This corner post stands beside the door hinges of an indoor electrical cabinet. Datum: outer front corner at the floor; x inward, y rearward, z up, in mm.

- Reaches z 2,090.
- Door from z 153 to 2,047. Pivot axis at x 33.5, y 10; the door's front corner sweeps a 12.7 radius.
- Door stop welded inside the side wall, y 24 to 44, z 152 to 2,048.
- Sill (z 88 to 150) and head rail (from z 2,050) meet the front at x 56.
- Skirt (to z 170) and side rail (from z 2,030) meet the side at y 112.
- Rack: M6 screws from outside, y 60, z 300, 1,100, 1,900.
- Side panel: M5 screws, y 100, z 180, 1,100, 2,020.
- Plinth cover: M6 press nut, x 47.5, z 43.
- Load 2.9 kN: two diagonal feet may carry all 600 kg.
- 200 a year.

The post has to leave the door its sweep, yet meet the sill and head rail further in. One 2 mm steel sheet does both: punched, folded, welded into the frame and powder coated.

Beside the door the face is 19 mm wide. Its edge then lies 14.5 mm from the pivot axis, 1.8 mm outside the door's sweep. An 11 mm lip folded inward stiffens that edge. Above and below the door the lip is left unfolded, and the sheet runs on flat to 56 mm. There it meets both rails, and at the bottom it forms the foot.

The side is 112 mm deep, to meet the skirt. The panel's M5 threads run through collars drawn 2 mm inward. That gives 4 mm of thread, five turns; the bare sheet would give two and a half. The rack's screws pass 6.6 mm holes.

The smallest section, at the lip's ends, is about 247 mm²: 2,900/247 = 12 MPa.

The model, in build123d:

```python
"""Right front post. The origin is the outer front corner at the floor, but inward is -x here: the left post is drawn, then mirrored."""

import math
from itertools import pairwise
from build123d import *

UP = (0, 0, 1)
BACK = (0, 1, 0)
RIGHT = (1, 0, 0)
CUT = Mode.SUBTRACT
SKIN = 1.5
FRAME = 2
RACK = 2.5
BEND_RADII = {SKIN: 2}
CLINCH_HOLE = 8.7
CLEAR = {3: 3.4, 4: 4.5, 5: 5.5, 6: 6.6, 8: 9, 12: 13.5}
HEIGHT = 2120
ROOF_RIM = 30
FRAME_TOP = HEIGHT - ROOF_RIM
POST_FACE, POST_SIDE = 19, 112
POST_LIP = 11
FOOT_WIDTH = 56
FOOT_HOLE = (47.5, 43)
SILL_TOP, HEAD_UNDER = 150, 2050
MIDDLE = (SILL_TOP + HEAD_UNDER) / 2
SIDE_Y = 290
SIDE_SCREW_U, SIDE_SCREW_VS = 190, (-920, 0, 920)
UPRIGHT_YS = (60, 497)
UPRIGHT_SCREW_ZS = (300, MIDDLE, 1900)
COLLARS = {FRAME: {4: 1.5, 5: 2, 6: 2.1, 8: 2.4}, RACK: {6: 2.4, 8: 2.8}}  # drawn for threads, by sheet and size


def grid(us, vs):
    return [(u, v) for u in us for v in vs]


def along(axis, section, start, end, mode=Mode.ADD):
    """Extrudes a section drawn in (y, z), (x, z) or (x, y) along x, y or z."""
    plane, way = {"x": (Plane.YZ.offset(start), RIGHT), "y": (Plane.XZ.offset(-start), BACK), "z": (Plane.XY.offset(start), UP)}[axis]
    extrude(plane * section, amount=end - start, dir=way, mode=mode)


def collared(axis, d, points, face, back):
    """Tapped holes through sheet from its face to its back, each in a collar drawn out of the back."""
    rim = back + math.copysign(COLLARS[abs(back - face)][d], back - face)
    along(axis, circles(d + abs(back - face), points), *sorted((back, rim)))
    along(axis, circles(d, points), *sorted((face, rim)), CUT)


def circles(d, points=((0, 0),)):
    with BuildSketch() as sketch:
        with Locations(*points):
            Circle(d / 2)
    return sketch.sketch


def folded(t, *corners):
    """The section of sheet folded square at each corner; the metal lies to the left of the way."""
    face, radius = [Vector(*corner) for corner in corners], BEND_RADII.get(t, t)
    lefts = [Vector(UP).cross(b - a).normalized() * t for a, b in pairwise(face)]
    other = [face[0] + lefts[0], *[p + m + n for p, m, n in zip(face[1:], lefts, lefts[1:])], face[-1] + lefts[-1]]
    with BuildSketch() as sketch:
        Polygon(*face, *other[::-1], align=None)
        for p, q, m, n in zip(face[1:], other[1:], lefts, lefts[1:]):
            outer, inner = (p, q) if m.cross(n).Z > 0 else (q, p)
            fillet(sketch.vertices().sort_by_distance(outer)[0], radius + t)
            fillet(sketch.vertices().sort_by_distance(inner)[0], radius)
    return sketch.sketch


def make_left_front_post():
    """Its lip is folded in beside the door; above and below the door it stays flat, and so forms the foot."""
    corner = ((0, POST_SIDE), (0, 0))
    with BuildPart() as part:
        along("z", folded(FRAME, *corner, (POST_FACE - 2 * FRAME, 0)), 0, FRAME_TOP)
        along("z", folded(FRAME, *corner, (FOOT_WIDTH, 0)), 0, SILL_TOP)
        along("z", folded(FRAME, *corner, (FOOT_WIDTH, 0)), HEAD_UNDER, FRAME_TOP)
        along("z", folded(FRAME, *corner, (POST_FACE, 0), (POST_FACE, POST_LIP)), SILL_TOP + FRAME, HEAD_UNDER - FRAME)
        along("y", circles(CLINCH_HOLE, [FOOT_HOLE]), 0, FRAME, CUT)
        along("x", circles(CLEAR[6], grid(UPRIGHT_YS[:1], UPRIGHT_SCREW_ZS)), 0, FRAME, CUT)
        collared("x", 5, [(SIDE_Y - SIDE_SCREW_U, MIDDLE + v) for v in SIDE_SCREW_VS], 0, FRAME)
    return part.part


piece = make_left_front_post()
plane = Plane.YZ

with BuildPart() as part:
    mirror(piece, about=plane)

result = part.part
```
